- Rail on which a cassette of 25 wafers slides into a spin dryer's rotor, and which holds it at speed.
- Each rotor has four identical rails: two under the cassette's side flanges, two over them. 480 a year.
- Datum: rotor axis, rotor upright. Rail centres at x ±117, y 16 and x ±112, y 35.5 mm.
- Cassette: 216 mm over its walls, 234 over its flanges. The flanges need a clear slot from y 22 to y 29.5. It enters by hand from the front.
- Rotor: an 8 mm rear plate and a 12 mm front ring, both 316L, 208 mm apart. Outer radius 144 mm.
- At 2,000 rpm the cassette presses each lower rail with 1,085 N, away from the upper ones. The rail's own mass pulls outward as well.
- Deionized water, then nitrogen at 70 °C. Nothing may rust or shed particles.

At 2,000 rpm the rail's own weight loads it more than the cassette does. A 16 × 12 mm bar weighs 0.305 kg between plate and ring, and at 118 mm radius it pulls with 0.305 × 0.118 × 209² ≈ 1,600 N.

The wide side lies across, because that pull is nearly sideways. With fixed ends, M = F × 208/12. The cassette, less the small upward part of the rail's own pull, gives 39 MPa; the sideways pull gives 54. Together: about 95 MPa; 316L yields at 170.

The bar is 228 mm long, so it passes through plate and ring at full section and is welded on both faces of each. The ends are thus fixed, and the cassette slides on one unbroken flat.

It is milled from flat bar, with 3 mm radii along its edges, then electropolished. The front end has 1.5 mm lead-ins above and below, so one piece serves all four places.

CAD program (FreeCAD, mm):

```python
"""Cassette support. It passes plate and ring at its full section and is welded on both their faces, so the cassette slides on one unbroken flat.

The origin lies on the bar's own centre line, not the rotor's axis, at the rear plate's front face; x runs across, y up and z to the front."""

import FreeCAD as App
import Part
from FreeCAD import Vector

ROTOR_T = 8
NEST_L, RING_T = 208, 12  # SEMI 200 mm low-profile cassette, 203 long
SUPPORT_W = 16
SUPPORT_H = 12
SUPPORT_R = 3
SUPPORT_LEAD = 1.5


def rounded(width, height, length, radius, z=0):
    box = Part.makeBox(width, height, length, Vector(-width / 2, -height / 2, z))
    return box.makeFillet(radius, [e for e in box.Edges if e.BoundBox.ZLength > length / 2])


front, top = NEST_L + RING_T, SUPPORT_H / 2
piece = rounded(SUPPORT_W, SUPPORT_H, ROTOR_T + front, SUPPORT_R, z=-ROTOR_T)
for side in (-1, 1):
    lead_in = [(side * top, front - SUPPORT_LEAD), (side * top, front), (side * (top - SUPPORT_LEAD), front)]
    points = [Vector(-SUPPORT_W / 2, y, z) for y, z in lead_in]
    profile = Part.Face(Part.makePolygon(points + points[:1]))
    piece = piece.cut(profile.extrude(Vector(SUPPORT_W, 0, 0)))

result = piece.removeSplitter()
Part.show(result)
```
